- Base of a drone's folding GPS mast. It must hold the compass's heading, stand the mast upright and let it fold 90° forward. 200 a year.
- Datum: mast axis at the deck, y to the rear.
- Below: M3 threads at x = ±10 mm, y = ±8.5 mm, under a 1.5 mm deck.
- The mast ends in a ball-ended tongue, 3.54 mm thick across x and 5.92 mm wide, on a 2 x 8 mm cross pin 10.5 mm up.
- A locking collar, 13 mm outside, screws down an M7 x 0.75 thread on the mast and over the joint. Its skirt has a 10 mm bore 8.5 mm deep, and must seat 7.5 mm above the deck.
- Load: a 28 g GPS unit 135 mm above the pin, in 3 g landings. No magnetic material.

Heading depends on how closely the tongue is held, so the foot has a slot of 3.6 mm for the 3.54 mm tongue. Over the tongue's flats, 4.7 mm long, that play lets the mast turn about 0.7° each way.

The body is turned from 6061, which the compass doesn't notice. A 12 mm boss gives the collar its seat at 7.5 mm. Above it a 9.9 mm stub fits the collar's 10 mm bore and ends at 15.5 mm, 0.5 mm short of the bottom of the bore. With the collar down, the mast can't tip.

The slot is milled from the front and stays closed behind, so the mast folds only forward. The pin hole runs across it. The 8 mm pin is shorter than the stub is thick and lies hidden under the collar.

Four toes, 3 mm thick and 7 mm wide, reach out to the screws. At 13 mm from the axis the screw heads clear the collar.

The part in build123d (millimetres):

```python
"""Mast foot."""

import math
from build123d import *

M3_CLEAR = 3.4
LEAD_IN = 0.4
KEY_D = 2
PIVOT_R = 125
FORK_TOP_X = (-38, -18, 2)
FORK_SCREW_Y = 8.5
MAST_R = PIVOT_R + (FORK_TOP_X[1] + FORK_TOP_X[2]) / 2
FOOT_T, FOOT_BOSS, FOOT_BOSS_D, FOOT_STUB, FOOT_STUB_D, FOOT_PLAY = 3, 7.5, 12, 15.5, 10, 0.1
MAST_PIN_Z = 10.5
FOOT_SLOT = 3.6
TONGUE_PLAY = 0.06
FERRULE_D = 6
FERRULE_PLAY = 0.08
TONGUE_EDGE = math.sqrt((FERRULE_D - FERRULE_PLAY) ** 2 - (FOOT_SLOT - TONGUE_PLAY) ** 2) / 2
SLOT_END_Z = MAST_PIN_Z - TONGUE_EDGE + math.sqrt(FOOT_SLOT ** 2 - (FOOT_SLOT - TONGUE_PLAY) ** 2) / 2  # the folded tongue lies in the slot's round end
MAST_COLLAR_D = 13


def fork_holes(places):
    return [(x, side * FORK_SCREW_Y) for x in places for side in (-1, 1)]


def from_hub(points):
    return [(PIVOT_R + x, y) for x, y in points]


MAST_SCREWS = from_hub(fork_holes(FORK_TOP_X[1:]))


def half_section(points):
    """The half section (radius, z) of a turned piece."""
    with BuildSketch(Plane.XZ) as section_:
        Polygon(*points, align=None)
    return section_.sketch


FOOT_SCREWS = [(x - MAST_R, y) for x, y in MAST_SCREWS]


def foot_slot():
    """Open to the front, where the mast folds down. Its flanks keep the compass's heading."""
    with BuildSketch(Plane.XZ.offset(-FERRULE_D / 2)) as slot:
        with Locations((0, SLOT_END_Z + FOOT_STUB / 2)):
            SlotCenterToCenter(FOOT_STUB, FOOT_SLOT, rotation=90)
    return slot.sketch


r, boss = (FOOT_STUB_D - FOOT_PLAY) / 2, FOOT_BOSS_D / 2
with BuildPart() as foot:
    with BuildSketch() as star:
        for x, y in FOOT_SCREWS[:2]:
            SlotCenterPoint((0, 0), (x, y), 7)
        fillet([v for v in star.vertices() if math.hypot(v.X, v.Y) < MAST_COLLAR_D / 2], 5)
        with Locations(*FOOT_SCREWS):
            Circle(M3_CLEAR / 2, mode=Mode.SUBTRACT)
    extrude(amount=FOOT_T)
    revolve(half_section([(0, 0), (boss, 0), (boss, FOOT_BOSS), (r, FOOT_BOSS), (r, FOOT_STUB - LEAD_IN), (r - LEAD_IN, FOOT_STUB),
                          (0, FOOT_STUB)]), Axis.Z)
    extrude(foot_slot(), FOOT_BOSS_D, mode=Mode.SUBTRACT)
    with Locations(Plane.YZ), Locations((0, MAST_PIN_Z)):
        Hole(KEY_D / 2)

result = foot.part
```
